An instrument case on an open boat gets hot in the sun, and its radio has to reach a person on a bridge above. This part shades the case from on top. It stands on four bosses, 62 mm each way from the case's centre, that hold it 4 mm above the lid; M5 thumb screws with 12 mm heads pass through it there, and hold the lid on its seal as well. The lid is 10 mm thick and stands out 1.5 mm beyond the case. From above, the case is a drum of 83 mm radius with a lobe at each screw and a nose 76 mm wide that ends 135 mm forward. A cable socket stands out 13 mm from the nose, reaches down to 119 mm below this part's underside, and should be shaded too. 150 pieces a year are wanted.

Aluminium would shade as well but would stand between the radio and the bridge. ASA lets the signal through and keeps its strength in sunlight. A flat 3 mm sheet, routed with a 4 mm cutter, needs no tool; a laser would melt the edges of ASA and give off hydrogen cyanide.

The outline is the case's own, lobes included, grown by 6 mm, so that a sun somewhat off the vertical still misses the lid's edge. At the front it runs on as a peak to 187 mm, 39 mm past the socket's end at 148 mm. A peak to 149 mm, just past that end, would shade the socket only from a sun overhead or astern: 1 mm over a drop of 119 mm is half a degree. The lid's edge is shaded to 4.5 mm in 14 mm, or 18°; for the socket to match it, the peak must run on at least 119 x 4.5 / 14 = 38.25 mm past the socket's end.

Four 5.5 mm holes pass the M5 screws, whose 12 mm heads press the sheet onto the bosses. It has no ribs or folds: between the bosses it carries only its own weight, and air moves freely through the 4 mm gap underneath. The peak reaches 125 mm beyond the front screws, and sags about 0.5 mm under its own weight. Under the heads it also takes the clamp that holds the lid: a screw tightened by hand to about 0.5 N m gives about 500 N, which is 6 MPa on the 89 mm² under its head, and ASA yields at about 45 MPa.

The part in build123d (millimetres):

```python
"""Sun shield."""

from build123d import *

M5_HOLE = 5.5
CASE_R = 83
CASE_BLEND = 8.5
LOBE, LOBE_TIP, LOBE_W, LOBE_R, NOSE_X, NOSE_HALF, NOSE_R = 62, 95, 22, 4, 135, 38, 6
SHIELD_T = 3
SHIELD_LAP = 6
PEAK_X = 187  # shades the socket, far below, to 18 degrees forward, like the lid's edge
LOBES = [(a * LOBE, b * LOBE) for a in (-1, 1) for b in (-1, 1)]


def case_outline(grow=0.0, lobes=False, nose_x=NOSE_X, nose_r=NOSE_R):
    """The drum with its nose, seen from above; drawn too large and shrunk, which blends its hollows."""
    with BuildSketch() as outline:
        Circle(CASE_R + CASE_BLEND)
        RectangleRounded(nose_x + CASE_BLEND, 2 * (NOSE_HALF + CASE_BLEND), nose_r + CASE_BLEND, align=(Align.MIN, Align.CENTER))
        if lobes:
            with PolarLocations(LOBE_TIP + CASE_BLEND, 4, 45):
                RectangleRounded(LOBE_TIP / 2, LOBE_W + 2 * CASE_BLEND, LOBE_R + CASE_BLEND, align=(Align.MAX, Align.CENTER))
        offset(amount=grow - CASE_BLEND)
    return outline.sketch


outline = case_outline(SHIELD_LAP, True, PEAK_X - SHIELD_LAP, 3)
with BuildPart() as shield:
    extrude(outline, SHIELD_T)
    with Locations(*LOBES):
        Hole(M5_HOLE / 2)

result = shield.part
```
